This is what the driver of a walk-behind truck holds: the body at the top of the tiller, with a grip for each hand. Datum: the middle of the tiller arm's upper end. From there the controls' axis leans 13 degrees to the driver.

- Arm: tube 60 x 66 mm, corner radius 14. One M6 bolt crosses it 22 below its end, 15 off the middle. A cable comes up inside.
- Along the leaning axis: a circuit board 77 up, with two screws 54 apart; a throttle body, 18 in diameter and 94 long, lying across, 194 up; a reversing switch with a 66 x 78 face and M16 stem, 204 up and 44 towards the driver, turned to meet the driver's body.
- A separate control face closes the side away from the driver, with five screws.
- Pull on one grip: 300 N.
- Yearly need: 25.

A hollow body with closed loops, seats at odd angles and inner bosses would need a costly mould with slides. For 25 a year I print it in PA12 powder.

The pod's walls are just under 4 mm. The grips are solid, 30 mm in diameter, and join the pod at both ends. Even held at one end only, 300 N x 120 mm on 2,650 mm3 is 14 MPa.

A socket 48 deep, with 0.3 clearance each side, slides over the arm, and the M6 bolt has a flat seat on each side. A 30 mm passage leads the cable from the socket into the pod. The side away from the driver is cut open, so the board goes in there and loose powder comes out. Bosses for board and cover have pilot holes for tapping screws. The throttle lies in an 18.2 mm cross bore, where the fifth cover screw's tip locks it.

The part in FreeCAD (millimetres):

```python
"""Tiller head. The origin is the middle of the socket's mouth, 48 below the arm's upper end; z runs up the arm and x to the driver."""

import math
import FreeCAD as App
import Part
from FreeCAD import Vector

CLEAR = {3: 3.4, 4: 4.5, 5: 5.5, 6: 6.6, 8: 9, 10: 11, 12: 13.5, 16: 17.5}
TILLER_SECTION = (60, 66)
TILLER_EDGE = 14
GRIP_HEAD_TILT, GRIP_SOCKET, GRIP_D, GRIP_WALL = 13, 48, 30, 3
GRIP_POD = [(0, 72, 78, 0), (25, 82, 104, 0), (55, 96, 150, -2), (85, 104, 166, -4), (125, 98, 122, -2), (165, 92, 100, 0), (215, 90, 96, 2), (245, 80, 88, 4), (262, 54, 62, 6)]  # height, depth, width, shift
GRIP_LOOP = [(4, 40, 48), (20, 153, 92), (22, 160, 205), (6, 30, 208)]
GRIP_SPLIT = -22
GRIP_COVER_Z = 62
GRIP_BOLT_Y, GRIP_BOLT_DROP, GRIP_BOLT_SEAT = 15, 22, 33.5
GRIP_SCREWS = [(y, z) for y, z in ((-48, 88), (48, 88), (-26, 170), (26, 170))]
SMALL_BOARD_HOLES = 54
UP = Vector(0, 0, 1)
DOWN = Vector(0, 0, -1)
REAR = Vector(1, 0, 0)
FAR = Vector(0, 1, 0)
SIDES = (-1, 1)


def cylinder(d, start, way, length, place):
    """A cylinder from start along way, in the frame of place."""
    return Part.makeCylinder(d / 2, length, Vector(*start), way).transformed(place.toMatrix())


def boss(shape, d, start, way, length, place=App.Placement()):
    return shape.fuse(cylinder(d, start, way, length, place))


def bore(shape, d, start, way, depth, place=App.Placement()):
    return shape.cut(cylinder(d, start, way, depth, place))


def rounded_rectangle(x, y, radius, centre=Vector(0, 0, 0)):
    """A wire parallel to XY, with rounded corners."""
    a, b = x / 2 - radius, y / 2 - radius
    corners = [centre + Vector(*c) for c in ((a, -b, 0), (a, b, 0), (-a, b, 0), (-a, -b, 0))]
    edges = []
    for i, corner in enumerate(corners):
        start, middle, end = [
            Vector(radius * math.cos(math.radians(t)), radius * math.sin(math.radians(t)), 0)
            for t in (90 * i - 90, 90 * i - 45, 90 * i)
        ]
        edges.append(Part.LineSegment(corners[i - 1] + start, corner + start).toShape())
        edges.append(Part.Arc(corner + start, corner + middle, corner + end).toShape())
    return Part.Wire(edges)


def fillet_polyline(points, radius):
    """A wire through points, with an arc at each inner one."""
    edges = []
    last = points[0]
    for before, point, after in zip(points, points[1:], points[2:]):
        u = (before - point).normalize()
        v = (after - point).normalize()
        half = u.getAngle(v) / 2
        bisector = (u + v).normalize()
        setback = radius / math.tan(half)
        start, end = point + u * setback, point + v * setback
        middle = point + bisector * (radius / math.sin(half) - radius)
        edges.append(Part.LineSegment(last, start).toShape())
        edges.append(Part.Arc(start, middle, end).toShape())
        last = end
    edges.append(Part.LineSegment(last, points[-1]).toShape())
    return Part.Wire(edges)


GRIP_TILT = App.Placement(Vector(0, 0, 0), App.Rotation(FAR, GRIP_HEAD_TILT), Vector(0, 0, GRIP_SOCKET))
GRIP_BOARD_Z = 125
BUTTERFLY_Z = 242
THROTTLE_X = -4
THROTTLE_D = 18
BELLY, BELLY_SIZE = App.Placement(Vector(44, 0, 252), App.Rotation(FAR, 58)), (66, 78)


def grip_pod(wall=0):
    rows = [r for r in GRIP_POD if not wall or GRIP_COVER_Z - 10 < r[0] < GRIP_POD[-1][0]]
    sections = []
    for z, depth, width, shift in rows:
        lean = max(z - GRIP_SOCKET, 0) * math.tan(math.radians(GRIP_HEAD_TILT))
        sections.append(rounded_rectangle(depth - 2.6 * wall, width - 2.6 * wall, 0.3 * depth - 1.3 * wall, Vector(shift + lean, 0, z)))
    return Part.makeLoft(sections, True, False, False, 8)


def grip_front():
    """The room of the control face's cover."""
    return Part.makeBox(80, 220, 230, Vector(GRIP_SPLIT - 80, -110, GRIP_COVER_Z)).transformed(GRIP_TILT.toMatrix())


depth, width = TILLER_SECTION
head = grip_pod()
for s in SIDES:
    points = [GRIP_TILT.multVec(Vector(x, s * y, z)) for x, y, z in GRIP_LOOP]
    loop = fillet_polyline(points, 38)
    section = Part.Wire([Part.Circle(points[0], points[1] - points[0], GRIP_D / 2).toShape()])
    head = head.fuse(loop.makePipeShell([section], True, False))
head = head.cut(grip_pod(GRIP_WALL))
head = head.cut(grip_front())

# socket for the arm
socket = Part.Face(rounded_rectangle(depth + 0.6, width + 0.6, TILLER_EDGE))
head = head.cut(socket.extrude(UP * GRIP_SOCKET))
head = bore(head, 30, (0, 0, 0), UP, GRIP_COVER_Z)
for s in SIDES:
    head = bore(head, CLEAR[6], (0, GRIP_BOLT_Y, GRIP_SOCKET - GRIP_BOLT_DROP), REAR * s, depth)
    head = bore(head, 16, (s * GRIP_BOLT_SEAT, GRIP_BOLT_Y, GRIP_SOCKET - GRIP_BOLT_DROP), REAR * s, depth)

for y, z in GRIP_SCREWS:
    head = boss(head, 10, (GRIP_SPLIT, y, z), REAR, 66, GRIP_TILT)
    head = bore(head, 2.8, (GRIP_SPLIT, y, z), REAR, 16, GRIP_TILT)
for s in SIDES:
    head = boss(head, 8, (24, s * SMALL_BOARD_HOLES / 2, GRIP_BOARD_Z), REAR, 21, GRIP_TILT)
    head = bore(head, 2.3, (24, s * SMALL_BOARD_HOLES / 2, GRIP_BOARD_Z), REAR, 10, GRIP_TILT)
block = Part.makeBox(THROTTLE_X - GRIP_SPLIT, 10, 15, Vector(GRIP_SPLIT, -5, BUTTERFLY_Z - 5))
head = head.fuse(block.transformed(GRIP_TILT.toMatrix()))  # the fifth screw's tip locks the throttle in its seat
head = bore(head, 2.8, (GRIP_SPLIT, 0, BUTTERFLY_Z), REAR, 16, GRIP_TILT)
head = bore(head, THROTTLE_D + 0.2, (THROTTLE_X, -60, BUTTERFLY_Z), FAR, 120, GRIP_TILT)

belly = GRIP_TILT * BELLY
head = boss(head, 44, (0, 0, 0), DOWN, 20, belly)
head = bore(head, 16.4, (0, 0, 0), DOWN, 20, belly)
head = bore(head, 24, (0, 0, -20), DOWN, 14, belly)

# seat of the reversing button
seat = Part.Face(rounded_rectangle(BELLY_SIZE[0] + 1, BELLY_SIZE[1] + 1, 24.5)).extrude(UP * 20)
head = head.cut(seat.transformed(belly.toMatrix()))

result = head.removeSplitter()
Part.show(result)
```
